Between the two wheels on each side of a pool cleaner there is an open gap where fingers and toys could reach the track. Design the cover for it: 120,000 a year, in sun and chlorinated water, removable for service.

The datum is on the chassis' outer wall, midway between the axles and at their height; z points outward.
- Wheel axes: x ±96.2. The wheels turn at radius 74 out to z 45, their covers at radius 73 out to z 54.
- Track: tooth tips pass 70.5 above and below the datum.
- Chassis: four round pilots, 9.6 diameter and 4 high, at x ±20, y ±48. Two slots through the wall, which is 3.4 to 3.7 mm thick, are 12 wide in x and run from y 12 to 16.15 and from -12 to -16.15.

The plate must bear 150 N, the full machine leaning on it.

The room left is an hourglass, so the plate is 130 x 140 mm with a waist of 42. Its curved edges have a radius of 75 and clear the wheels by about 1 mm. It is symmetrical, so one mould serves both sides. ASA stands the sun, and a 2.5 mm skin with a turned-back rim keeps it stiff. Beside the wheel covers a lip rises to z 53.5, just below their faces.

Four hollow posts slip over the pilots and stand on the chassis. At 150 N they see about 0.7 MPa, so the clips carry none of the push.

Two clips with 1.2 mm barbs pass through the slots. A web ties them together for most of their length; the last 17 mm bend by about 1 mm, a strain near 1.2%. The barbs are square behind, so for service they are pressed free from inside the chassis. Two slides between the posts form them.

The part in CadQuery (millimetres):

```python
"""Side plate. Its z = 0 is the skin's outer face, 47 mm out from the brief's datum on the chassis' wall."""

from math import pi, radians, tan
import cadquery as cq

Z = cq.Vector(0, 0, 1)
SIDES = (-1, 1)  # the two signs, for x and for y
DRAFT = 0.7
WHEEL_R, WHEEL_RIBS = 74, 36
TRACK_RIBS = 65
TRACK_BAND = 4
TRACK_RIB_H = 5
PITCH_R = WHEEL_R + TRACK_BAND / 2  # the band's neutral line
TRACK_PITCH = 2 * pi * PITCH_R / WHEEL_RIBS  # as fitted
AXLE_X = (TRACK_RIBS - WHEEL_RIBS) * TRACK_PITCH / 4
AXLE_Z = WHEEL_R + TRACK_BAND + TRACK_RIB_H
COVER_WALL = 2.5
CLIP_W = 12
CLIP_T = 2
LONG_BARB = 1.2
PLATE_Y, PLATE_LIP, PLATE_HALF, PLATE_H, PLATE_R, PLATE_DEPTH = 189, 6.5, 65, 70, 75, 12
PLATE_CLIP_Z, PLATE_POSTS = 16, [(i * 20, j * 48) for i in SIDES for j in SIDES]
HINGE_Z = 100
FRAME_Y = 142
FRAME_IN = 138.6


def slope(angle):
    return tan(radians(angle))


def peg(at, way, d, h, draft=DRAFT):
    """A round boss or core pin that narrows along its way."""
    return cq.Solid.makeCone(d / 2, d / 2 - h * slope(draft), h, cq.Vector(*at), way)


def pad(at, way, w, l, h, draft=DRAFT):
    """A rib, block or pocket that narrows along its way; w lies along x."""
    return cq.Workplane(cq.Plane(at, (1, 0, 0), way)).rect(w, l).extrude(h, taper=draft)


def frame_inside(z):
    """Half the chassis' inner width at a height z above the floor."""
    return FRAME_IN + (z - HINGE_Z) * slope(0.55)


def clip(y, root, catch, s, barb, shoulder):
    """A snap arm that hangs from z = root, with its face at y and its barb, toward s, under z = catch. Above a shoulder it is as thick as at the barb."""
    thin = (root - catch) * slope(0.6)
    section = [
        (barb + (root - shoulder) * slope(0.6), root),
        (barb, shoulder),
        (0, shoulder - 1.5),
        (0, catch),
        (barb, catch),
        (barb, catch - 0.8),
        (-0.8, catch - 3.5),
        (0.1 - CLIP_T, catch - 3.5),
        (-CLIP_T - 1.2 * thin, root),
    ]
    arm = cq.Workplane("YZ").polyline([(y + s * u, z) for u, z in section]).close().extrude(CLIP_W, both=True)
    return arm.intersect(pad((0, y, root), -Z, CLIP_W - 1 + 2 * thin, 20, root - catch + 4, 0.6))


def plate_body(inset):
    """All that lies under the side plate's face, inset below it."""
    foot = -PLATE_DEPTH - bool(inset)
    body = cq.Workplane("XY", origin=(0, 0, foot)).box(200, 200, -inset - foot, centered=(True, True, False))
    lip = [
        (0, -inset - 0.5),
        (PLATE_R + 12 - inset * 0.4, -inset - 0.5),
        (PLATE_R + 2.2 - inset * 0.4, PLATE_LIP - inset),
        (0, PLATE_LIP - inset),
    ]
    for s in SIDES:
        body = body.union(
            cq.Workplane("XZ", origin=(s * AXLE_X, 0, 0)).polyline(lip).close().revolve(360, (0, 0, 0), (0, 1, 0))
        )
    body = body.intersect(pad((0, 0, foot), Z, 2 * (PLATE_HALF - inset), 2 * (PLATE_H - inset), 25))
    for s in SIDES:
        body = body.cut(peg((s * AXLE_X, 0, foot), Z, 2 * (PLATE_R + inset), 25, -DRAFT))
    return body


PLATE_CATCH = frame_inside(AXLE_Z - PLATE_CLIP_Z) - PLATE_Y - 0.1

wall = FRAME_Y - PLATE_Y
part = plate_body(0).cut(plate_body(COVER_WALL))
# posts that stand on the chassis, and clips that pass through it
for x, y in PLATE_POSTS:
    part = part.union(peg((x, y, -1), -Z, 14, -wall - 1, 0.55))
for x, y in PLATE_POSTS:
    part = part.cut(peg((x, y, wall), Z, 10, -wall - COVER_WALL, 0.55))
part = part.union(pad((0, 0, -1), -Z, 2.2, 2 * PLATE_CLIP_Z - 1, 33, 0.55))
for s in SIDES:
    part = part.union(clip(s * PLATE_CLIP_Z, -1, PLATE_CATCH, s, LONG_BARB, -PLATE_DEPTH - 1))

result = part
```
